This is the vessel for cleaning liquid on the right side of a window robot, 60,000 a year. Coordinates are from the robot's centre on the glass: x to the right, y up the window, z outward.

It sits in a bay that starts at x 80.6, with its floor at z 22.2 and a half-length of 36.7 at x 83, growing 0.34 per mm outward. From x 114.6 to the body's side it is wider, with a half-length of 53.1 at x 114.6, growing alike. The body's side is at x 120 up to z 24.6 and about x 117 above z 26.7. Screws of 2.2 mm stand at (95.7, -43.6) and (104.5, 46.6), on bosses that end at z 38.

A separate lid closes it, permanently and tight, 3.5 mm below an arc of R380 with its crown at z 62.2 over x 0. Inside the rim the lid is hollowed to 2 mm below that arc. Over the nozzle it rises in a hood, open toward the spray, with an inner radius of 11.7 mm about the spray axis. A spray nozzle with a rubber neck of 17.1 mm plugs into the outer wall; its axis passes (112.8, -31.6, 39) and points 15° from +x toward -y. Its lead runs down to a plug 5.5 x 10 x 3.6 on the bay's floor at (104, -8).

Below the fill line at y 11.4 it must hold at least 23 ml.

The liquid must reach the nozzle as the tank empties, so the vessel's lower outer corner is cut off square to the spray axis and the nozzle sits in that wall. Its hole is 16.4 mm, which squeezes the 17.1 mm neck. The hole points sideways and takes one slide in the mould. A blind hole cores the solid corner at (112.9, -43). It ends at z 27.5, which leaves 1.8 mm of wall to the hollow in front of the nozzle; at z 30.5 it would break 0.4 mm into that hollow, where its pin would meet the slide.

ABS suits this because it can be solvent cemented. A tongue 0.7 mm high stands up from the rim and round the nozzle's seat, to enter a rebate in the lid and give the cement a closed path.

Walls and floor are 1.8 mm thick. The floor's underside is at z 27.3, which clears the lead's plug by 1.5 mm. Below the fill line remain about 14.4 cm² of plan and 18 mm of depth, or 26 ml. A skirt goes on down to the bay's floor and hides the plug, with a slot in it for the lead. Two ears, 1.8 mm thick, take the screws.

The model, in CadQuery:

```python
"""Right tank."""

import math
import cadquery as cq

DRAFT = 0.7
SMALL_CLEAR = 2.4
HALF_WIDTH, CORNER_Y, BOW_Y, CORNER_R, BOW_R = 120, 118.7, 124.5, 11.5, 2000
OUTLINE = [(HALF_WIDTH, -CORNER_Y, CORNER_R), (HALF_WIDTH, CORNER_Y, CORNER_R), (0, BOW_Y, BOW_R),
           (-HALF_WIDTH, CORNER_Y, CORNER_R), (-HALF_WIDTH, -CORNER_Y, CORNER_R), (0, -BOW_Y, BOW_R)]
SEAM_Z = 20.2
SKIRT_Z, STEP_Z, STEP_IN, SIDE_DRAFT = 24.6, 26.7, 2.7, 1.5
BEVEL_SIDE, BEVEL_END, BEVEL_RISE = 3, 4.5, 1.25  # the bevel's foot under the wing, and its slope
WING_Z, WING_R = 62.2, 380
TANK_FLARE, BEYOND = 0.34, 124
LID_X = 75.2
LID_Y = 39.7
LID_UNDER = 3.5
TANK_X, TANK_Y, TANK_FACE_X, TANK_WALL = 83, 36.5, 116.7, 1.8
RECESS_Z = 22.2
TANK_SKIRT_X = 114.6
TANK_Z = 24
TANK_FLOOR_Z = 27.3  # 26 ml up to the mark; the nozzle's plug lies under the floor
LEAD_SLOT = (3.4, 4.6)
TANK_SCREWS, TANK_EAR_Z, TANK_EAR_D = [(95.7, -43.6), (104.5, 46.6)], 38, 5.2
NOZZLE_AT = (112.8, -31.6, 39)
NOZZLE_TURN = 15
SEAT_R = 11.7
SEAT_HOLE = 16.4
TONGUE_IN = 1
TONGUE_H = 0.7


def slope(degrees):
    return math.tan(math.radians(degrees))


def corners(plan):
    """Each corner of a plan: its place and radius, the ways in and on, the way outward and the angle turned."""
    spots = [cq.Vector(x, y, 0) for x, y, _ in plan]
    for k, (_, _, r) in enumerate(plan):
        come = (spots[k] - spots[k - 1]).normalized()
        go = (spots[(k + 1) % len(plan)] - spots[k]).normalized()
        out = cq.Vector(come.y + go.y, -come.x - go.x, 0).normalized()
        yield spots[k], r, come, go, out, math.atan2(come.cross(go).z, come.dot(go))


def grown(plan, grow):
    result = []
    for at, r, _, _, out, turn in corners(plan):
        spot = at + out * (grow / math.cos(turn / 2))
        result.append((spot.x, spot.y, max(r + math.copysign(1, turn) * grow, r / 2) if r else 0))
    return result


def contour(plan, grow=0.0, z=0.0):
    """A plan as a wire with rounded corners, grown outward; z is a height, or a function of x and y."""
    rounds = []
    for at, r, come, go, out, turn in corners(grown(plan, grow)):
        reach = r * math.tan(abs(turn) / 2)
        rounds.append((at - come * reach, at - out * math.copysign(r / math.cos(turn / 2) - r, turn), at + go * reach))
    edges = []
    for k, (a, b, c) in enumerate(rounds):
        if plan[k][2]:
            edges.append(cq.Edge.makeThreePointArc(a, b, c))
        edges.append(cq.Edge.makeLine(c, rounds[(k + 1) % len(plan)][0]))
    if callable(z):
        return cq.Wire.assembleEdges([
            cq.Edge.makeSpline([cq.Vector(p.x, p.y, z(p.x, p.y)) for p in e.positions([k / 6 for k in range(7)])],
                               parameters=[float(k) for k in range(7)])
            for e in edges])
    return cq.Wire.assembleEdges(edges).moved(cq.Location((0, 0, z)))


def stack(plan, *levels):
    """A solid with straight sides between levels (grow, z) of one plan."""
    return cq.Solid.makeLoft([contour(plan, *level) for level in levels], True)


def drafted(plan, z0, z1, grow=0.0, draft=DRAFT):
    """A plan drawn from z0 to z1; it narrows on the way."""
    return stack(plan, (grow, z0), (grow - abs(z1 - z0) * slope(draft), z1))


def oblong(x0, x1, y0, y1, r=0.0):
    return [(x1, y0, r), (x1, y1, r), (x0, y1, r), (x0, y0, r)]


def peg(d, z0, z1, draft=DRAFT):
    """A round boss or core pin, d across at z0, that narrows toward z1."""
    height, foot, way = abs(z1 - z0), cq.Vector(0, 0, z0), cq.Vector(0, 0, math.copysign(1, z1 - z0))
    if not draft:
        return cq.Solid.makeCylinder(d / 2, height, foot, way)
    return cq.Solid.makeCone(d / 2, d / 2 - height * slope(draft), height, foot, way)


def block(x0, x1, y0, y1, z0, z1):
    return cq.Workplane("XY").box(x1 - x0, y1 - y0, z1 - z0, centered=False).translate((x0, y0, z0))


def bar(a, b, width):
    """The plan of a rib from a to b."""
    side = (b - a).normalized().cross(cq.Vector(0, 0, 1)) * (width / 2)
    return [(p.x, p.y, 0) for p in (a + side, b + side, b - side, a - side)]


def wing(x):
    return WING_Z - WING_R + math.sqrt(WING_R ** 2 - x * x)


def under_arch(top, radius, half):
    """All that lies under an arc of that crown height, across the body."""
    foot = top - radius + math.sqrt(radius ** 2 - half ** 2)
    return (
        cq.Workplane("XZ")
        .moveTo(-half, foot)
        .threePointArc((0, top), (half, foot))
        .lineTo(half, -20)
        .lineTo(-half, -20)
        .close()
        .extrude(170, both=True)
    )


def under_wing(drop):
    return under_arch(WING_Z - drop, WING_R, 170)


def sides(wall=0.0):
    """Skirt, step, side wall and bevel all round; with a wall, the room inside, open at the seam."""
    bevel = lambda x, y: wing(x) - BEVEL_SIDE - (BEVEL_END - BEVEL_SIDE) * min(max((abs(y) - 104) / 12, 0), 1) - 0.4 * wall
    inset = STEP_IN + (wing(HALF_WIDTH / 2) - STEP_Z) * slope(SIDE_DRAFT) * 0.7 + wall
    return stack(OUTLINE, (-wall, SEAM_Z - bool(wall)), (-wall - 0.12, SKIRT_Z - 0.45 * wall), (-wall - STEP_IN, STEP_Z - 0.45 * wall),
                 (-inset, bevel), (-inset - 7, lambda x, y: bevel(x, y) + 7 * BEVEL_RISE), (-inset - 7.5, 100))


def flared(x, half, r, inner=None):
    """A tank's trapezoid: half long at x, cut off at inner, open toward the side."""
    inner = x if inner is None else inner
    near, far = half + (inner - x) * TANK_FLARE, half + (BEYOND - x) * TANK_FLARE
    return [(inner, -near, r), (BEYOND, -far, 0), (BEYOND, far, 0), (inner, near, r)]


TANK = flared(TANK_X, TANK_Y, 7)
SKIRT = flared(LID_X, LID_Y, 0, TANK_SKIRT_X)


def ear_plan(x, y):
    """A tank's screw ear, from the screw to the tank's wall."""
    at, way = cq.Vector(x, y, 0), cq.Vector(TANK_FLARE, -math.copysign(1, y), 0).normalized()
    plan = bar(at - way * (TANK_EAR_D / 2), at + way * 3.8, TANK_EAR_D)
    return [(px, py, r) for (px, py, _), r in zip(plan, (2.4, 0, 0, 2.4))]


# z along the spray, x toward the glass
NOZZLE = cq.Location(NOZZLE_AT, (0, 0, 1), -NOZZLE_TURN) * cq.Location((0, 0, 0), (0, 1, 0), 90)


def hood(radius, back):
    return peg(2 * radius, 0, -back, 2).moved(NOZZLE)


def spray_scoop():
    return peg(2 * (SEAT_R + 0.6), 0, 14, -10).moved(NOZZLE)


def vessel():
    """The plan of the liquid's walls: the trapezoid, with one corner cut off by the nozzle's seat."""
    (x, y, _), lean = NOZZLE_AT, slope(NOZZLE_TURN)
    low = -(TANK_Y + (x - y * lean - TANK_X) * TANK_FLARE) / (1 + lean * TANK_FLARE)
    return [(TANK_X, -TANK_Y, 7), (x + (low - y) * lean, low, 2.4), (TANK_FACE_X, y + (TANK_FACE_X - x) / lean, 6),
            (TANK_FACE_X, TANK_Y + (TANK_FACE_X - TANK_X) * TANK_FLARE, 3), (TANK_X, TANK_Y, 7)]


def lead_slot():
    """The way for the nozzle's lead, down through the tank's skirt."""
    at = (NOZZLE * cq.Location((0, -1, LEAD_SLOT[0] / 2 + 0.2))).toTuple()[0]
    x, y = (size / 2 for size in LEAD_SLOT)
    slot = drafted(oblong(-x, x, -y, y, 0.4), 28, RECESS_Z, draft=-DRAFT)
    return slot.moved(cq.Location((at[0], at[1], 0), (0, 0, 1), -NOZZLE_TURN))


def tongue(play=0.0):
    """What stands up from the tank's rim and round the nozzle's seat; with play, the lid's rebate for it."""
    high = TONGUE_H + play
    room = under_wing(LID_UNDER - high).union(hood(SEAT_R + high, TANK_WALL + 0.4 + play))
    return cq.Workplane(obj=drafted(vessel(), 36, 60, play - TONGUE_IN, 0.5)).intersect(room)


def make_right_tank():
    seat = cq.Workplane(obj=hood(SEAT_R, TANK_WALL + 0.4)).intersect(block(0, BEYOND, -60, 0, NOZZLE_AT[2], 60))
    tank = (
        cq.Workplane(obj=drafted(TANK, 55, TANK_Z, 0.1))
        .union(drafted(SKIRT, 55, RECESS_Z + 0.2, 0.15))
        .intersect(sides())
        .intersect(under_wing(LID_UNDER))
        .union(seat)  # the seat's wall closes the lid's hood
        .union(tongue())
    )
    for x, y in TANK_SCREWS:
        screw = peg(SMALL_CLEAR, TANK_EAR_Z, TANK_EAR_Z + TANK_WALL, 0).moved(cq.Location((x, y, 0)))
        tank = tank.union(drafted(ear_plan(x, y), TANK_EAR_Z, TANK_EAR_Z + TANK_WALL)).cut(screw)
    return (
        tank
        .cut(drafted(vessel(), 55, TANK_FLOOR_Z + TANK_WALL, 0.1 - TANK_WALL))
        .cut(drafted(vessel(), TANK_Z, TANK_FLOOR_Z, -TANK_WALL - 0.4))
        .cut(spray_scoop())
        .cut(peg(SEAT_HOLE, 1, -3, 0).moved(NOZZLE))
        .cut(lead_slot())
        .cut(peg(3.6, RECESS_Z, 27.5).moved(cq.Location((112.9, -43, 0))))  # cored corner; the pin stays clear of the nozzle's slide
    )


result = make_right_tank()
```
